We need the head of a 20 A fuse link for an outdoor cutout. The link hangs from it, and current enters through it. The datum is the top face of the washer it rests on.
- Head: 12.7 mm in diameter, to IEEE C37.42, clamped from above by a flat cap.
- Washer: 19 mm outside, 6.4 mm bore, 0.76 mm thick, lying on a seat with an 11 mm bore.
- Sheath: a fibre tube of 6.1 mm bore starts 5 mm below the datum and needs 15 mm of straight support.
- Wires: a 0.6 mm silver fuse element on the axis and a 0.8 mm stainless strain wire 1.5 mm beside it, both leaving downward. Each enters by 4 mm.
- Pull: 44 N steady, and briefly 63 N, nearly all on the strain wire.
- Air temperature -40 to +45 °C, 20,000 a year.

A wide flat head on a thin stem is what a heading machine forms from wire, with hardly any waste. I use copper: it conducts well and is soft enough to crimp onto the wires. Tin keeps the contact faces from tarnishing.

The head is 12.7 mm wide and 2 mm thick. It overlaps the 11 mm bore of the seat by 0.85 mm all round, so the cap squeezes head and washer against solid metal.

The stem is 6 mm in diameter, which passes the washer and leaves 0.1 mm for glue in the sheath. It is 20 mm long: 5 mm free, then 15 mm inside the sheath. Its 28 mm² carries 20 A at 0.7 A/mm².

Two holes, 4 mm deep, enter the stem's end. They are drilled 0.15 mm larger than the wires, so that these slide in, and are then crimped shut. At 63 N the grip on the strain wire is 63 / (π × 0.8 × 4) = 6 MPa.

CAD program (FreeCAD, mm):

```python
"""Link button."""

import FreeCAD as App
import Part
from FreeCAD import Vector

BUTTON_D = 12.7
BUTTON_T = 2
STEM_D = 6
STEM_L = 20
ELEMENT_D = 0.6
STRAIN_D = 0.8
STRAIN_X = 1.5
WIRE_DEPTH = 4
WIRE_GRIP = 0.05
WIRES = [(0, ELEMENT_D), (STRAIN_X, STRAIN_D)]
CRIMP_PLAY = 0.15


def wire_holes(crimped):
    """Drilled clear of the wires, then crimped shut on them."""
    holes = []
    for x, d in WIRES:
        radius = (d - WIRE_GRIP if crimped else d + CRIMP_PLAY) / 2
        holes.append(Part.makeCylinder(radius, 2 * WIRE_DEPTH, Vector(x, 0, -WIRE_DEPTH)))
    return Part.makeCompound(holes)


crimped = True

button = Part.makeCylinder(BUTTON_D / 2, BUTTON_T)
stem = Part.makeCylinder(STEM_D / 2, STEM_L, Vector(0, 0, -STEM_L))
button = button.fuse(stem).removeSplitter()
button = button.cut(wire_holes(crimped).translated(Vector(0, 0, -STEM_L)))

result = button
Part.show(result)
```
